When power fails, a fitter pushes a 3 mm hexagon key into the back of the drive and winds it by hand. This piece takes the key and turns the hand spindle through a bought tolerance ring, which slips at 0.55 N m.

Zero is the spindle's shoulder, and distances run rearward. The spindle's end is 5.9 in diameter and 8.5 long. The ring on it is 6 wide and needs a 6.0 mm bore round it. A flanged bush, 6.0 in bore, supports the rear; its flange starts at 11.5 and its far end is at 17.5. A sealing plug ends at 18. A circuit board with an 11 mm hole surrounds the piece from 5.9 to 7.5.

It idles at 3,540 rpm whenever the motor runs, in a dry, closed space. 1,000 a year.

Both ends run on one axis, so this is a turned piece in 303 stainless.

The front is a cup, 9 mm outside, which leaves 1 mm all round in the board's hole. Its 6 mm bore is 9.5 deep, 1 mm more than the spindle's end, so the spindle can't bottom. The wall of 1.5 mm backs the ring's squeeze. A 0.3 mm lead-in helps the cup over the ring's waves.

The cup ends at 11, half a millimetre before the bush's flange. From there a 5.96 tail runs in the bush and ends flush with it at 17.5, clear of the plug.

The hexagon is broached 3.06 across flats and 4 deep. Its 3 mm pilot hole goes 1 mm deeper, to take the chips. Past the end chamfer, the tail keeps 1.2 mm of wall at the hexagon's corners.

One hazard stands. The socket stays geared to the motor, so if power comes back with the key in place, the key can whirl at 3,540 rpm, and the ring passes up to 0.55 N m to the hand before it slips. Nothing in this piece prevents that. The motor's supply must be switched off and locked before the plug comes out, and stay so until the key is drawn. Only the fitter can see to that, so the drive must say it where the key goes in. I ask the rear plate's designer to laser a warning into the plate's outer face: "LOCK OFF MOTOR SUPPLY FIRST. KEY OUT BEFORE POWER ON." Seen from behind, there is a free field 12 wide and 22 high below the plug and to its left, its middle 20 below the plug's axis and 8 to the left. With the lines running upward, it takes four of them in 2 mm letters. The drive isn't to be sold without this warning.

CAD program (FreeCAD, mm):

```python
"""Key socket. Its cup grips the hand spindle through the tolerance ring; its tail runs in the bush."""

import math

import FreeCAD as App
import Part
from FreeCAD import Vector

LEAD = 0.3  # lead-in of bores and shaft ends
BUSH_BORE = 6
BUSH_PLAY = 0.04
CLUTCH_D = 6
SOCKET_D, SOCKET_CUP_L, SOCKET_BORE_DEPTH, SOCKET_TAIL_D, SOCKET_TAIL_L = 9, 11, 9.5, BUSH_BORE - BUSH_PLAY, 6.5
SOCKET_KEY, SOCKET_KEY_PLAY, SOCKET_KEY_DEPTH, SOCKET_PILOT_DEPTH = 3, 0.06, 4, 5  # for a 3 mm hexagon key

SOCKET_L = SOCKET_CUP_L + SOCKET_TAIL_L

# Half section of the turned piece: (radius, level)
section = [
    # clutch bore
    (0, SOCKET_BORE_DEPTH),
    (CLUTCH_D / 2, SOCKET_BORE_DEPTH),
    (CLUTCH_D / 2, LEAD),
    (CLUTCH_D / 2 + LEAD, 0),
    # cup
    (SOCKET_D / 2 - LEAD, 0),
    (SOCKET_D / 2, LEAD),
    (SOCKET_D / 2, SOCKET_CUP_L - LEAD),
    (SOCKET_D / 2 - LEAD, SOCKET_CUP_L),
    # tail
    (SOCKET_TAIL_D / 2, SOCKET_CUP_L),
    (SOCKET_TAIL_D / 2, SOCKET_L - 2 * LEAD),
    (SOCKET_TAIL_D / 2 - 2 * LEAD, SOCKET_L),
    # pilot bore of the key
    (SOCKET_KEY / 2 + LEAD, SOCKET_L),
    (SOCKET_KEY / 2, SOCKET_L - LEAD),
    (SOCKET_KEY / 2, SOCKET_L - SOCKET_PILOT_DEPTH),
    (0, SOCKET_L - SOCKET_PILOT_DEPTH),
]
points = [Vector(r, 0, z) for r, z in section]
profile = Part.Face(Part.makePolygon(points + points[:1]))
socket = profile.revolve(Vector(0, 0, 0), Vector(0, 0, 1), 360)

# Hexagon for the key
key_r = (SOCKET_KEY + SOCKET_KEY_PLAY) / 2 / math.cos(math.radians(30))
corners = [
    Vector(key_r * math.cos(math.radians(a)), key_r * math.sin(math.radians(a)), SOCKET_L)
    for a in range(0, 360, 60)
]
hexagon = Part.Face(Part.makePolygon(corners + corners[:1]))
socket = socket.cut(hexagon.extrude(Vector(0, 0, -SOCKET_KEY_DEPTH)))

result = socket
Part.show(result)
```
